- Lies under the seam between two sheet covers on a mower's nose. It stays with the rear cover and holds down the edge of the front one.
- Datum: the covers' common underside, midway between two M5 screws that stand 203 mm each side. Both sheets are 1.5 mm thick and must lie flush.
- The seam runs straight across, 16 mm behind the screws.
- The covers' side walls leave about 226 mm of width each side.
- The screws are 8 mm long, come from above, and are undone at every service.
- Rain runs over the seam; a bead of sealant has to find a bed beneath it.
- Load: a hand leaning on the seam.
- 300 a year.

Thin sheet can't hold a thread that is used at every service, so the strip is 5 mm S235. That gives an M5 screw six turns, and the 8 mm screw, less 1.5 mm of sheet, passes right through them.

The strip is 44 mm wide: 10 mm ahead of the screws and 34 mm behind. With the seam 16 mm behind the screws, 18 mm lie under the rear cover for its weld and 26 mm under the front one. Sealant then has a flat bed on both sides of the gap, and both sheets rest on one surface, which keeps them flush.

It is 448 mm long, so it supports nearly the whole seam and still clears the side walls by about 2 mm. The corners are rounded by 3 mm. It is a flat laser-cut blank with two tapped holes.

CAD program (CadQuery, mm):

```python
"""Cover strip. Welded under the cover's front edge, it takes the nose panel's screws, and a bead of sealant under the seam."""

import cadquery as cq

SIDES = (-1, 1)
PLATE = 5
STRIP_SCREW = (-201, 203)

strip = (
    cq.Workplane("XY", origin=(0, -10, -PLATE))
    .box(2 * (STRIP_SCREW[1] + 21), 44, PLATE, centered=(True, False, False))
    .edges("|Z")
    .fillet(3)
    .faces(">Z")
    .workplane(origin=(0, 0, 0))
    .pushPoints([(side * STRIP_SCREW[1], 0) for side in SIDES])
    .hole(5)
)

result = strip
```
